A lighting drone draws some of its cooling air through the nose. This part closes the nose between deck and canopy and lets that air in.

Datum: centre line, on the deck's flat top, straight below the upper end of the canopy's upright joint edge; x runs forward.
- Deck: flat, ending at x = 27.3 mm. Two 2.2 mm thread-forming screws come up through it at x = 14.7, y = ±17, with about 4.5 mm to bite.
- Canopy edge behind: leans forward from x = -0.3 at the deck to x = 0 at the top, half width 27 at the deck and 25 at the top.
- Canopy edge above: 12.4 mm up, reaching x = 16.2 on the centre line. The outside must run on flush from both edges.
- A mesh with 0.3 mm openings is bonded inside, over the middle 28 mm.
- Outdoors, -20 to +50 °C, splashing water; no 1 mm wire may get in; handling loads only.
- 500 a year.

The cowl is a curved, sloping band of PC-ABS, 1.4 to 2 mm thick, open behind, below and above. It is injection moulded.

The air openings decide the shape. Six slots at a pitch of 4.8 mm run straight up through the sloping wall. Because they lie along the mould's pull, they need no slide. They are 1.4 mm wide at the foot and widen upward by 0.6° a side for release. That is too wide to stop a 1 mm wire, so the bonded mesh does it. Five slats between the slots stand up to about 2 mm proud of the skin.

The two outer slots end 1.5 mm further back than the other four, because the nose curves back there. If they ran as far forward, the foot would keep a rim only 0.2 to 0.8 mm wide in front of them, too thin to fill. The shorter slots leave it at least 1.7 mm.

Two 4.6 mm bosses grow from the skin over the deck's screws, with cored holes 5.6 mm deep, so no fixing shows outside. The edges stop 0.05 mm short of the joint lines behind and above, which keeps the seams narrow.

CAD program (FreeCAD, mm):

```python
"""Nose cowl, drawn about the aircraft's origin: the brief's datum lies at x = 91.3, z = 125."""

import math
import FreeCAD as App
import Part
from FreeCAD import Vector

SIDES = (1, -1)
DRAFT = 1
PILOT = {2.2: 1.76}
BOSS_D = 4.6
WALL = 1.8
DECK_Z = 125
PUCK_X = 78.4
NOSE_ANGLES = (90, 60, 35, 17, 0)
CANOPY = (
    (DECK_Z, -86.2, 37.4, 37.8, 37.7, 36.5, 33.7, 30.4, 30.6, 37.2, 39.8, 39.6),
    (131, -86.3, 37.5, 38.4, 38.3, 37.1, 34.3, 30.9, 30.6, 34.2, 34.8, 34.2),
    (137.4, -85.8, 37.1, 37.8, 37.4, 35.4, 32.2, 28.9, 28, 28.7, 29, 29.1),
    (143, -85.4, 36.6, 37.1, 35.6, 32.8, 29.2, 26.9, 26.3, 26.4, 26.5, 26.5),
    (147.5, -85, 36.1, 36.4, 32.6, 29.4, 26.3, 25.7, 25.4, 25.4, 25.4, 25.4),
    (151, -84.7, 35.6, 35.7, 27.4, 24.4, 23.2, 25, 24.9, 24.9, 24.9, 24.9),
    (153, -84.4, 35, 34.9, 20.5, 18, 20.6, 24.7, 24.7, 24.7, 24.7, 24.7),
)
BAY_X = -21.2
TAIL_R = 9
COWL_X, COWL_Z, LOUVRES, LOUVRE_PITCH = 91.3, 137.4, 6, 4.8
COWL_SCREWS = [(106, s * 17) for s in SIDES]


def tan(degrees):
    return math.tan(math.radians(degrees))


def rounded(points, y=0):
    """A closed wire through corners (x, z, radius) at depth y."""
    spots, arcs, ends = [Vector(x, y, z) for x, z, _ in points], [], []
    for k, (here, (_, _, r)) in enumerate(zip(spots, points)):
        back = (spots[k - 1] - here).normalize()
        on = (spots[(k + 1) % len(spots)] - here).normalize()
        half = back.getAngle(on) / 2
        a, b = here + back * (r / math.tan(half)), here + on * (r / math.tan(half))
        ends.append((a, b))
        if r:
            middle = here + (back + on).normalize() * (r / math.sin(half) - r)
            arcs.append([Part.Arc(a, middle, b).toShape()])
        else:
            arcs.append([])
    edges = []
    for k, arc in enumerate(arcs):
        edges += arc
        edges.append(Part.makeLine(ends[k][1], ends[(k + 1) % len(ends)][0]))
    return Part.Wire(edges)


def slab(xs, ys, zs, draft=0):
    """A block; it narrows from the first z toward the second."""
    (x0, x1), (y0, y1) = xs, ys
    outlines = []
    for z, i in ((zs[0], 0), (zs[1], abs(zs[1] - zs[0]) * tan(draft))):
        corners = [Vector(x0 + i, y0 + i, z), Vector(x1 - i, y0 + i, z), Vector(x1 - i, y1 - i, z), Vector(x0 + i, y1 - i, z)]
        outlines.append(Part.makePolygon(corners + corners[:1]))
    return Part.makeLoft(outlines, True, True)


def rod(d, zs, at, draft):
    """A round boss or hole; it narrows from the first z up toward the second."""
    height = zs[1] - zs[0]
    return Part.makeCone(d / 2, d / 2 - height * tan(draft), height, Vector(at[0], at[1], zs[0]))


def pilot(screw, zs, at):
    """A cored hole for a thread-forming screw, from its mouth inward."""
    return rod(PILOT[screw], zs, at, 0.55)


def along(profile, ys):
    """A prism along y on corners (x, z) or (x, z, radius)."""
    face = Part.Face(rounded([(*c, 0)[:3] for c in profile], ys[0]))
    return face.extrude(Vector(0, ys[1] - ys[0], 0))


def canopy_section(row, wall, drop):
    z, tail, *sizes = row
    z, tail, r, (corner, box, hump, shoulder, neck, *radii) = z - drop, tail + wall, TAIL_R - wall, [v - wall for v in sizes]
    step = [(BAY_X + 4, box - 0.05 * (box - hump)), (BAY_X + 9, (box + hump) / 2), (BAY_X + 14, hump + 0.05 * (box - hump))]
    flank = [(BAY_X, box), *step, (0, hump), (10, 0.9 * hump + 0.1 * shoulder), (27, 0.6 * hump + 0.4 * shoulder), (45, shoulder), (64, neck)]
    nose = [(PUCK_X + v * math.cos(math.radians(a)), v * math.sin(math.radians(a))) for v, a in zip(radii, NOSE_ANGLES)]
    half = flank + nose
    points = [Vector(x, -y, z) for x, y in half] + [Vector(x, y, z) for x, y in half[-2::-1]]
    marks = (0, 4, 9, 14, 21, 31, 48, 66, 85, 100, 115, 128, 138, 147)
    front = Part.BSplineCurve()
    front.interpolate(Points=points, Parameters=[float(m) for m in (*marks, *(2 * marks[-1] - m for m in marks[-2::-1]))])
    a, b, c = Vector(tail + r, corner, z), Vector(tail + r - r / math.sqrt(2), corner - r + r / math.sqrt(2), z), Vector(tail, corner - r, z)
    other = lambda p: Vector(p.x, -p.y, p.z)
    return Part.Wire([front.toShape(), Part.makeLine(points[-1], a), Part.Arc(a, b, c).toShape(), Part.makeLine(c, other(c)),
                      Part.Arc(other(c), other(b), other(a)).toShape(), Part.makeLine(other(a), points[0])])


def canopy_body(wall=0):
    """The skin from the deck up to the crown, or with wall the room under it."""
    if wall:
        rows = [canopy_section(row, wall * f, wall * d) for row, f, d in zip(CANOPY, (0.75, 1.15, 1, 1, 0.95, 0.8, 0.75), (0.5, 0, 0.1, 0.2, 0.5, 0.8, 1))]
    else:
        rows = [canopy_section(row, 0, 0) for row in CANOPY]
    lower = Part.makeLoft(rows[:3], True, True)
    upper = Part.makeLoft(rows[2:], True, False, False, 8)
    return lower.fuse(upper)


def cowl_zone(gap=0):
    return along(((COWL_X - 0.4 - gap, DECK_Z - 2), (130, DECK_Z - 2), (130, COWL_Z + gap), (COWL_X - gap, COWL_Z + gap)), (-50, 50))


SLAT = ((112, 126), (116.8, 126), (116.6, 130, 2), (112.4, 132.4, 2), (110.6, 135.4), (107, 135.4))

room = canopy_body(WALL)
room = room.cut([rod(BOSS_D, (DECK_Z - 2, COWL_Z + 1), at, -DRAFT) for at in COWL_SCREWS])

cowl = canopy_body().common(cowl_zone(-0.05))
slat = along(SLAT, (-3, 3)).common(slab((100, 130), (-1.65, 1.65), (DECK_Z, COWL_Z), draft=0.6))
cowl = cowl.fuse([slat.translated(Vector(-y * y / 75, y, 0)) for y in ((k - LOUVRES / 2) * LOUVRE_PITCH for k in range(1, LOUVRES))])
cowl = cowl.removeSplitter()
cowl = cowl.cut(room)
cowl = cowl.cut([pilot(2.2, (DECK_Z, DECK_Z + 5.6), at) for at in COWL_SCREWS])
for k in range(LOUVRES):
    y = (k - (LOUVRES - 1) / 2) * LOUVRE_PITCH
    front = 115.8 if 0 < k < LOUVRES - 1 else 114.3  # the nose curves back at the outer two, and their rim must fill
    cowl = cowl.cut(slab((109.4, front), (y - 0.68, y + 0.68), (DECK_Z - 1, COWL_Z + 1), draft=-0.6))

result = cowl
Part.show(result)
```
